A bar across the sprayer's nose has to carry what looks ahead and what people reach for.

From the machine's centre line: two upright posts, 40 mm wide with flat front faces, stand at 1055 mm left and right. One M10 bolt goes fore and aft through bar and post at each, inside a sleeve 19 mm in diameter that is welded into the bar. At 1650 mm on each side a tip piece of the same section joins on and turns back 35 degrees. It ends in an emergency stop box, about 1750 mm out. Two radars stand on the bar at 60 mm from the centre and two cameras at 130 mm, with brackets about 2.5 kg in all. They must not nod.

Somebody will lean on a tip with 750 N. The bar meets sun, dust and spray. We need 20 a year.

Leaning on a tip is the hard case: 750 N at 0.69 m beyond the post gives about 0.52 kN m. Square tube of S355, 40 x 40 x 1.6 mm, sees about 180 MPa from that if the lean is straight down, half its yield, and the bar weighs only 6.2 kg. Pushed straight back, the same load finds the 19 mm bolt holes in the two walls that work hardest: about 290 MPa with the welded sleeves counted for nothing, four fifths of yield. A slanting lean, back and down at once, is the worst: both bendings add up at one corner of the tube, to about 335 MPa or 94% of yield, so it still holds, but with little to spare. Between the posts it sags less than 1 mm under its own weight and the sensors, so they keep their aim. Flat faces suit the posts behind and the brackets on top.

It is one length, 3300 mm on the centre line, so no joint falls in the middle where the sensors stand. Each end is mitred at 17.5 degrees, half of the 35 degree turn, so bar and tip meet with matching outlines.

Two 19 mm holes, drilled in a jig at 1055 mm from the middle, run fore and aft through both walls for the bolt sleeves. Without those, the M10 bolts would squash a 1.6 mm wall.

CAD program (CadQuery, mm):

```python
"""Front bar, drawn along x from the middle of its left end: the machine's centre line is at x = 1650, the bolt holes are at x = 595 and 2705; y points forward, z up."""

import math
import cadquery as cq

TUBE = 40
LIGHT_TUBE = (TUBE, TUBE, 1.6)
CRUSH = {6: 12, 8: 15, 10: 19}  # a crush tube, welded in and dressed flush, lines each bolt hole through a hollow section

BEARER_Y = (655, 1055)
BAR_Y = 1650
TIP_TURN = 35

w, h, wall = LIGHT_TUBE
length = 2 * BAR_Y
mitre = TIP_TURN / 2

bore = (
    cq.Workplane("XY")
    .box(length + 4 * w, w - 2 * wall, h - 2 * wall)
    .edges("|X")
    .fillet(wall)
)
tube = (
    cq.Workplane("XY")
    .box(length + 4 * w, w, h)
    .edges("|X")
    .fillet(2 * wall)
    .cut(bore)
    .translate((length / 2, 0, 0))
)

# The mitred ends
run = w * math.tan(math.radians(mitre))
mitred = (
    cq.Workplane("XY")
    .polyline([(run, -w), (length - run, -w), (length + run, w), (-run, w)])
    .close()
    .extrude(h, both=True)
)

holes = (
    cq.Workplane("XZ", origin=(BAR_Y, 0, 0))
    .pushPoints([(s * BEARER_Y[1], 0) for s in (-1, 1)])
    .circle(CRUSH[10] / 2)
    .extrude(w, both=True)
)

result = tube.intersect(mitred).cut(holes)
```
